- Bearing at each end of a sleeve that carries a grab handle and turns on an upright steel pole.
- Pole: 38.1 mm diameter.
- Sleeve: 44.3 mm bore, 48.3 mm outside. Datum: its end face. Two 6 mm holes face each other through its wall, centred 20 mm in, square to the handle's direction.
- Beyond the sleeve's end lies a steel ring, 38.7 mm inside and 48.3 mm outside, on which the lower bush rests.
- Loads: 1,334 N along the pole on the lower bush; 1,300 N sideways on the upper.
- Motion: 20 slow part-turns a day for ten years, without grease.
- It is put in by hand after the sleeve is painted, and must stay in.
- The same part serves both ends: 60,000 a year.

Dry, slow turning on steel suits acetal, and 60,000 a year pays for an injection mould.

The body is 22 mm long and tapers from 44.2 mm at the flange. The bore is 38.4 mm at its inner end and opens toward the flange at the same 0.6°, so the wall stays an even 2.7 mm and the core pulls out. Sideways load averages 1,300 / (38.1 x 22) = 1.6 MPa. It is higher at the narrow end until that beds in.

A 3 mm flange, flush with the sleeve, takes the weight at about 1,334 / 620 mm² = 2.2 MPa.

Two snap fingers, 1.7 mm thick, stand in 8 mm wide gaps. Their barbs reach 22.8 mm from the axis, 0.65 mm beyond the sleeve's bore, and catch in its holes. They lie square to the handle's direction, away from where its weight presses. Notches through the flange let the mould reach under the barbs without side slides.

The part in CadQuery (millimetres):

```python
"""Bush."""

import math
import cadquery as cq

SLEEVE_D = 48.3
BUSH_BORE, BUSH_D, BUSH_L, BUSH_DRAFT = 38.4, 44.2, 22, 0.6
FLANGE_T = 3
FINGER_IN, FINGER_OUT, FINGER_W, FINGER_GAP = 20.1, 21.7, 4, 2  # each bush's two snap fingers, square to the handle's load
FINGER_Z, BARB_R, BARB_Z = 5, 22.8, 18


def bush_hollows():
    """The bore, and the window under each barb, all open toward the flange."""
    bore = (
        cq.Workplane("YX", origin=(0, 0, BUSH_L))
        .circle(BUSH_BORE / 2)
        .extrude(BUSH_L + FLANGE_T, taper=-BUSH_DRAFT)
    )
    window = FINGER_W + 1
    x = FINGER_OUT + window / 2
    windows = (
        cq.Workplane("XY", origin=(0, 0, -FLANGE_T))
        .pushPoints([(x, 0), (-x, 0)])
        .rect(window, window)
        .extrude(FLANGE_T + BARB_Z, taper=BUSH_DRAFT)
    )
    return bore.union(windows)


sections = []
for z, reach in ((FINGER_Z, BARB_R), (BARB_Z, BARB_R), (BUSH_L, FINGER_OUT)):
    lean = (z - FINGER_Z) * math.tan(math.radians(BUSH_DRAFT))
    thickness = reach - FINGER_IN - lean
    sections.append(
        cq.Workplane("XY", origin=(reach - thickness / 2, 0, z))
        .rect(thickness, FINGER_W - 2 * lean)
        .val()
    )
finger = cq.Workplane(obj=cq.Solid.makeLoft(sections, True))

slot = (
    cq.Workplane("XY", origin=(0, 0, FINGER_Z))
    .rect(SLEEVE_D, FINGER_W + 2 * FINGER_GAP)
    .extrude(BUSH_L, taper=-BUSH_DRAFT)
)
flange = cq.Workplane("XY", origin=(0, 0, -FLANGE_T)).circle(SLEEVE_D / 2).extrude(FLANGE_T)

bush = (
    cq.Workplane("XY")
    .circle(BUSH_D / 2)
    .extrude(BUSH_L, taper=BUSH_DRAFT)
    .cut(slot)
    .union(flange)
    .union(finger)
    .union(finger.rotate((0, 0, 0), (0, 0, 1), 180))
    .cut(bush_hollows())
)

result = bush
```
